- Job: hold one pillow block of a conveyor's drive shaft at the end of a table, beside a belt pulley.
- Datum: top outer edge of the table's end rail, a steel tube 120 wide with corners of radius 10. The stand can be welded to its top.
- The shaft runs parallel to the rail, 128 above its top and 20 outside its edge.
- Bearing: UCP207, with its foot 47.6 below the shaft. The foot is 48 x 167, with two M12 bolts 127 apart, square to the shaft. Their nuts need a spanner from below.
- Load: up to 1.5 kN of belt pull, level and towards the table.
- Indoors, with glass dust. 150 a year.

The shaft hangs outside the rail, so the stand must reach out and still take a level pull of 1.5 kN. An upright plate parallel to that pull does this best. One 8 mm S235 plate, laser cut and folded once, gives both the upright and the 170 long table for the bearing.

The stand is 80.4 high: 128 less the bearing's 47.6. Its foot rests on the rail's flat top over 55 mm. The pull makes 1,500 x 128 = 192 N m there, or 48 MPa in a section of 8 x 55. The bearing sits 32 beside the plate, which adds about 45 MPa of shear.

The L is open on one side, so the nuts under the two 13.5 holes are easy to reach. The inside bend radius is 10; the last 6 mm of the bearing's foot lie over the bend, clear of the bolts. The lower corner that overhangs the rail is cut away at a slant.

The model, in FreeCAD:

```python
"""Bearing stand. Its origin lies on its top face, straight below the shaft: 80.4 above the end rail's top and 20 outside its edge. x runs along the shaft, y towards the table, z up."""

import math

import FreeCAD as App
import Part
from FreeCAD import Vector

DOWN = Vector(0, 0, -1)
SIDES = (1, -1)
CLEAR = {3: 3.4, 4: 4.5, 5: 5.5, 6: 6.6, 8: 9, 10: 11, 12: 13.5}
FELT_Z = 900
END_RAIL_TOP = 703
BELT_T = 4.5
PULLEY_D = 127
SHAFT_Z = FELT_Z - 1 - BELT_T - PULLEY_D / 2
PILLOW_H = 47.6
PILLOW_BOLTS = 127
STAND_T, STAND_L, STAND_LEG_X = 8, 170, -36

height = SHAFT_Z - PILLOW_H - END_RAIL_TOP

# Section of a bent sheet
y = -STAND_L / 2
r = 10
far_r = r + STAND_T
bend_x, bend_z = STAND_LEG_X + far_r, -far_r
c = math.sqrt(0.5)

top_end = Vector(28, y, 0)
top_bend = Vector(bend_x, y, 0)
outer_mid = Vector(bend_x - far_r * c, y, bend_z + far_r * c)
leg_bend = Vector(STAND_LEG_X, y, bend_z)
leg_end = Vector(STAND_LEG_X, y, -height)
inner_leg_end = Vector(STAND_LEG_X + STAND_T, y, -height)
inner_leg_bend = Vector(STAND_LEG_X + STAND_T, y, bend_z)
inner_mid = Vector(bend_x - r * c, y, bend_z + r * c)
inner_top_bend = Vector(bend_x, y, -STAND_T)
inner_top_end = Vector(28, y, -STAND_T)

section = Part.Wire([
    Part.LineSegment(top_end, top_bend).toShape(),
    Part.Arc(top_bend, outer_mid, leg_bend).toShape(),
    Part.LineSegment(leg_bend, leg_end).toShape(),
    Part.LineSegment(leg_end, inner_leg_end).toShape(),
    Part.LineSegment(inner_leg_end, inner_leg_bend).toShape(),
    Part.Arc(inner_leg_bend, inner_mid, inner_top_bend).toShape(),
    Part.LineSegment(inner_top_bend, inner_top_end).toShape(),
    Part.LineSegment(inner_top_end, top_end).toShape(),
])
part = Part.Face(section).extrude(Vector(0, STAND_L, 0))

corner = Part.makePolygon([
    Vector(-50, -STAND_L / 2, -55),
    Vector(-50, -STAND_L / 2, -height),
    Vector(-50, -20, -height),
    Vector(-50, -STAND_L / 2, -55),
])
part = part.cut(Part.Face(corner).extrude(Vector(100, 0, 0)))

for s in SIDES:
    part = part.cut(Part.makeCylinder(CLEAR[12] / 2, STAND_T, Vector(0, s * PILLOW_BOLTS / 2, 0), DOWN))

result = part
Part.show(result)
```
